Three shafts run inside one another through a robot's forearm. This is the rear end piece of the middle one: it takes torque from a gear wheel and passes it to a long tube.

Positions from the rear end:
- 0 to 18 mm: the wheel, bore 30 mm with an 8 mm keyway.
- 19.8 to 23.8 mm: a needle thrust bearing, 30 x 47, which the piece must back from behind.
- 25 to 37 and 116 to 128 mm: needle bearings for a 30 mm shaft, in the outer shaft.
- 133 to 173 mm: the tube's sleeve, with an involute spline of module 0.6, 48 teeth.

The inner shaft, 15 mm, runs through the middle and needs a needle bearing of 21 mm outside diameter at the front. Peak torque is 64 N·m at up to 2,000 rpm, in grease. Yearly need: 60.

Needles run directly on this piece, so it needs a hard, ground surface. I turn it from 16MnCr5, cut keyseat and spline, case-harden it and grind the seats.

The wheel's seat is 30.04 mm. Its 0.04 mm interference alone holds some 280 N·m, against 64; the key is a safeguard. That matters, because only 2.5 mm of wall remain under the keyseat.

A 47 mm collar, 1.8 mm thick, separates wheel and thrust bearing and backs the bearing over nearly its full face. From there, a 30 mm journal runs under both needle bearings.

The spline's teeth are 28 mm long, behind a neck of 27.2 mm in which the hob runs out. With the 17 mm bore, the neck sees 19 MPa at peak. The bore clears the inner shaft by 1 mm all round and widens to 21 mm over the last 12 mm, for its needle bearing.

CAD program (CadQuery, mm):

```python
"""Bend spindle. Its z runs forward along the axis; the rear end, from which the brief measures, lies at z = -233."""

import math
import cadquery as cq

LEAD_IN = 0.5
PRESS = 0.02
KEY = (8, 7, 4, 16)  # DIN 6885: width, height, depth of the seat, length
SPLINE = (0.6, 48)  # involute: module, teeth; under 20 MPa on the flanks at peak torque
SPLINE_PLAY, RUN_OUT = 0.03, 10  # between the flanks; the neck in which the hob runs out
WHEEL_W = 18
WHEEL_XS = (-213, -233, -253)
TUBE_D, TUBE_START = 40, -100  # outside, from
TUBE_WALL = 5
STUB = 40
TUBE_FLOAT = 0.5
END_PLAY = 0.2
LARGE_THRUST = (30, 47, 4)

STUB_END = TUBE_START + STUB
STUB_NECK = TUBE_START + RUN_OUT + 2
STUB_SHOULDER = TUBE_START - TUBE_FLOAT
STUB_D = TUBE_D - 2 * TUBE_WALL


def polar(r, angle):
    return r * math.cos(math.radians(angle)), r * math.sin(math.radians(angle))


def spline_sizes(module, teeth):
    """Diameters of a splined shaft's tips and of its neck."""
    return module * (teeth + 2) - 0.1, round(module * (teeth - 2.5) - 0.1, 1)


def turned_body():
    """The spindle without its keyseat and teeth, with a lead-in on each outer corner."""
    tip, neck = (d / 2 for d in spline_sizes(*SPLINE))
    seat, collar, shaft = STUB_D / 2 + PRESS, LARGE_THRUST[1] / 2, STUB_D / 2
    bore, mouth = 17 / 2, 21 / 2
    rear, collar_rear, collar_front = WHEEL_XS[1], WHEEL_XS[1] + WHEEL_W, WHEEL_XS[0] - END_PLAY
    mouth_floor = STUB_END - 12
    c = LEAD_IN
    section = [
        (bore + c, rear),
        (seat - c, rear),
        (seat, rear + c),
        (seat, collar_rear),
        (collar - c, collar_rear),
        (collar, collar_rear + c),
        (collar, collar_front - c),
        (collar - c, collar_front),
        (shaft, collar_front),
        (shaft, STUB_SHOULDER - c),
        (shaft - c, STUB_SHOULDER),
        (neck, STUB_SHOULDER),
        (neck, STUB_NECK),
        (tip - c, STUB_NECK),
        (tip, STUB_NECK + c),
        (tip, STUB_END - c),
        (tip - c, STUB_END),
        (mouth + c, STUB_END),
        (mouth, STUB_END - c),
        (mouth, mouth_floor),
        (bore + c, mouth_floor),
        (bore, mouth_floor - c),
        (bore, rear + c),
    ]
    return cq.Workplane("XZ").polyline(section).close().revolve(360, (0, 0, 0), (0, 1, 0))


def keyseat(d, z):
    wide, _, deep, long = KEY
    return (
        cq.Workplane("YZ", origin=(d / 2 - deep, 0, z))
        .slot2D(long, wide, 90)
        .extrude(deep + 1)
    )


def tooth_gaps(module, teeth, start, end):
    """A ring round a spur gear: 20 degree involute, with a tooth on +x."""
    pitch = module * teeth / 2
    base, root, tip = pitch * math.cos(math.radians(20)), pitch - 1.25 * module, pitch + module
    middle = 0.6 * root + 0.4 * tip

    def involute(r):
        return math.tan(math.acos(base / r)) - math.acos(base / r)

    def half(r):
        return math.degrees((math.pi * module / 2 - SPLINE_PLAY) / (2 * pitch) + involute(pitch) - involute(r))

    step = 360 / teeth
    ring = (
        cq.Workplane("XY", origin=(0, 0, start))
        .circle(module * (teeth / 2 + 2))
        .moveTo(*polar(root, half(root) - step))
    )
    for k in range(teeth):
        angle = k * step
        ring = (
            ring.lineTo(*polar(root, angle - half(root)))
            .threePointArc(polar(middle, angle - half(middle)), polar(tip, angle - half(tip)))
            .lineTo(*polar(tip, angle + half(tip)))
            .threePointArc(polar(middle, angle + half(middle)), polar(root, angle + half(root)))
        )
    return ring.close().extrude(end - start)


def make_bend_spindle():
    return (
        turned_body()
        .cut(keyseat(STUB_D, WHEEL_XS[1] + WHEEL_W / 2))
        .cut(tooth_gaps(*SPLINE, STUB_NECK, STUB_END))
    )


result = make_bend_spindle()
```
